A tilt crank grips a cassette cradle by two rollers, each caught in an open fork. As a lift sinks, the roller runs out along the fork's jaws. Design the roller.

The jaws are 38.5 mm apart and 12.7 mm wide. Take the axle's shoulder as zero, which is also where the jaws begin. Two 625 bearings, 16 mm outside and 5 mm wide each, sit on the axle from 0 to 10 mm. A 7 mm washer and a screw head follow, up to 12.15 mm, and shouldn't stand out of the roller. Behind zero the axle is 8 mm thick for 4.5 mm, then widens to 12 mm; the cradle's wall is 22.8 mm away.

Normal load is 10 N, with 50 N when somebody leans on the cradle. The place is a clean room: no grease on the tread, no metal dust. 600 a year.

Acetal runs dry on a metal jaw without scoring it, and it turns cleanly from bar. The tread is 38 mm across, so it has 0.5 mm in the fork and touches one jaw at a time; if it touched both, it would have to slide. It is 12.7 mm wide like the jaws, with 3.5 mm radii that lead it in.

Both bearings press into one bore of 15.92 mm, 0.08 mm under their size, from the cradle's side. They stop against a 2.7 mm web on the outer face. A 9 mm hole in the web lets the washer reach the inner ring and hides the screw's head.

Plastic may relax its grip in time, so a circlip backs up the press fit. Its groove sits right behind the bearings in a hub 22 mm across and 3 mm long, which leaves 2.6 mm of wall round the groove. The hub ends above the axle's thin part, clear of the thicker shank.

CAD program (FreeCAD, mm):

```python
"""Roller. Z = 0 is the face toward the cradle."""

import FreeCAD as App
import Part
from FreeCAD import Vector

lead_in = 0.4
bearing_w = 5
roller_d = 38
roller_w = 12.7
roller_r = 3.5
roller_hole = 9
roller_seat_d = 15.92
hub_d, hub_l = 22, 3  # holds the circlip
circlip_groove_d = 16.8
circlip_groove_w = 1.1

roller = Part.makeCylinder(roller_d / 2, roller_w)
roller = roller.makeFillet(roller_r, [e for e in roller.Edges if isinstance(e.Curve, Part.Circle)])

hub_end = Vector(0, 0, -hub_l)
roller = roller.fuse(Part.makeCylinder(hub_d / 2, hub_l, hub_end)).removeSplitter()

# bearing seat
roller = roller.cut(Part.makeCylinder(roller_hole / 2, hub_l + roller_w, hub_end))
roller = roller.cut(Part.makeCylinder(roller_seat_d / 2, hub_l + 2 * bearing_w, hub_end))
roller = roller.cut(Part.makeCone(roller_seat_d / 2 + lead_in, roller_seat_d / 2, lead_in, hub_end))

roller = roller.cut(
    Part.makeCylinder(circlip_groove_d / 2, circlip_groove_w, Vector(0, 0, -circlip_groove_w))
)

result = roller
Part.show(result)
```
